A small air cylinder with a 20 mm bore needs its rear end closed and its piston stopped. Measured from the body's rear face, a 22 mm seat runs to 4.7 mm, a tapered lead-in ends at about 6.8 mm, and the plain bore follows. A bore circlip fills 1.5 to 2.5 mm and holds the cover from behind. The piston's 14.5 mm rubber bumper must meet a flat face at 11 mm, and a 1.5 mm air hole enters the bore at 13 mm. The seal is an O-ring, 17 × 1.5 mm. Proof pressure is 1.5 MPa, and 2,000 covers are made a year.

At proof the air pushes this cover on to its circlip with 1.5 MPa × 314 mm² = 471 N. A solid disc of 6061-T6 carries that easily, and every feature is round, so it is turned from bar and anodised.

The 19.94 mm nose centres the cover in the bore. The flange is 21.8 mm, loose in its seat, so the two diameters don't fight. It is 2 mm thick and fills the space between circlip and shoulder with 0.2 mm to spare.

The overall length of 8.5 mm puts the stop face at 11 mm, short of the air hole. The O-ring groove starts 5 mm from the back, which is 7.5 mm into the body and past the lead-in. Its 17.6 mm floor leaves 1.2 mm for a 1.5 mm cord: a squeeze of one fifth. A chamfer on the nose leads the cover into the bore, and the body's tapered lead-in then squeezes the ring.

CAD program (CadQuery, mm):

```python
"""Rear cover. Its back lies on z = 0, which is 2.5 mm inside the body's rear face, and z points into the body."""

import cadquery as cq

SLIP = 0.06
LEAD = 0.3  # lead-in chamfers and broken edges
BORE = 20
SEAT_D = 22
COVER_L, COVER_RIM, COVER_PLAY = 8.5, 2, 0.2  # its nose centres it in the bore, and its flange has play in the seat
COVER_GROOVE_Z, COVER_GROOVE_W, COVER_GROOVE_D = 5, 2, 17.6  # squeezes an O-ring 17 x 1.5 by a fifth


def groove(d, z, width):
    """The section of an outside groove from z upward, ready to revolve about z."""
    return cq.Workplane("XZ").moveTo(d / 2, z).rect(d, width, centered=False)


flange, nose = SEAT_D - COVER_PLAY, BORE - SLIP
cover = (
    cq.Workplane("XY")
    .circle(flange / 2)
    .extrude(COVER_RIM)
    .faces("<Z")
    .edges()
    .chamfer(LEAD)
    .faces(">Z")
    .edges()
    .chamfer(LEAD / 2)
    .faces(">Z")
    .workplane(origin=(0, 0, 0))
    .circle(nose / 2)
    .extrude(COVER_L - COVER_RIM)
    .faces(">Z")
    .edges()
    .chamfer(LEAD)
    .cut(groove(COVER_GROOVE_D, COVER_GROOVE_Z, COVER_GROOVE_W).revolve(360, (0, 0, 0), (0, 1, 0)))
)

result = cover
```
